A rover's steering bracket is bolted to the side of an aluminium box beam, near its end. The wall is only 3 mm thick, and I don't want the screw heads to work into it. Design what goes behind the wall.

Datum: the joint's centre, on the wall's inside face. Four M6 cap screws pass outward at ±31 mm along the beam and ±21 mm in height. Two 5 mm dowels at ±31 mm, height 0, stand 3 mm into the beam. Inside, the beam is 54 mm high and 34 mm deep, and it ends 50 mm from the datum. The screws go in through 11 mm holes in the far wall, so nobody can hold the piece by hand while bolting.

When the rover stands on two wheels and slips sideways, the lower two screws each pull with about 3 kN. Sand and dust get in. Eight a year.

A flat plate that all four heads share is enough. I use 3 mm stainless 304, cut by laser. It is harder than the beam's wall under a turning screw head, and doubles the metal there.

It is 84 × 53 mm with 4 mm corners. The height leaves 0.5 mm above and below inside the beam, so the plate reaches almost to the corners, where the tube is stiffest. The length puts 7.7 mm of metal outside each 6.6 mm screw hole, and the plate ends 8 mm short of the beam's end. The dowels get 5.5 mm holes: they locate in the wall, not here.

Because no hand can reach it, two M3 threads at ±18 mm in height, midway between the bolts, take countersunk screws through the wall. These hold the plate in place before the bracket covers them. The wall needs two matching countersunk holes.

The part in FreeCAD (millimetres):

```python
"""End insert."""

import FreeCAD as App
import Part
from FreeCAD import Vector

THREADS = {3: (0.5, 3.4, 5.5, 2.5), 4: (0.7, 4.5, 7, 3), 5: (0.8, 5.5, 8.5, 4), 6: (1, 6.6, 10, 5), 8: (1.25, 9, 13, 6)}
CLEAR = {m: row[1] for m, row in THREADS.items()}


def mirrored(*points):
    """Each point in all four quadrants."""
    return sorted({(sx * x + 0, sy * y + 0) for x, y in points for sx in (-1, 1) for sy in (-1, 1)})


BRACKET_HOLES = mirrored((31, 21))
BRACKET_DOWELS = [(-31, 0), (31, 0)]
DOWEL_D = 5
END_INSERT = (84, 53, 3)
END_INSERT_SCREWS = mirrored((0, 18))


def centred(length, width, thickness, radius):
    """A rectangular plate on z = 0 with round corners."""
    plate = Part.makeBox(length, width, thickness, Vector(-length / 2, -width / 2, 0))
    corners = [e for e in plate.Edges if e.BoundBox.ZLength > thickness / 2]
    return plate.makeFillet(radius, corners)


def holes(points, d, depth):
    return [Part.makeCylinder(d / 2, depth, Vector(x, y, 0)) for x, y in points]


def flat_piece(plate, thickness, cuts):
    """A plate on z = 0 with round holes, given as (diameter, points)."""
    for d, points in cuts:
        plate = plate.cut(holes(points, d, thickness))
    return plate


END_INSERT_PLATE = (centred(*END_INSERT, 4), END_INSERT[2], [(CLEAR[6], BRACKET_HOLES), (CLEAR[DOWEL_D], BRACKET_DOWELS), (3, END_INSERT_SCREWS)])

result = flat_piece(*END_INSERT_PLATE)
Part.show(result)
```
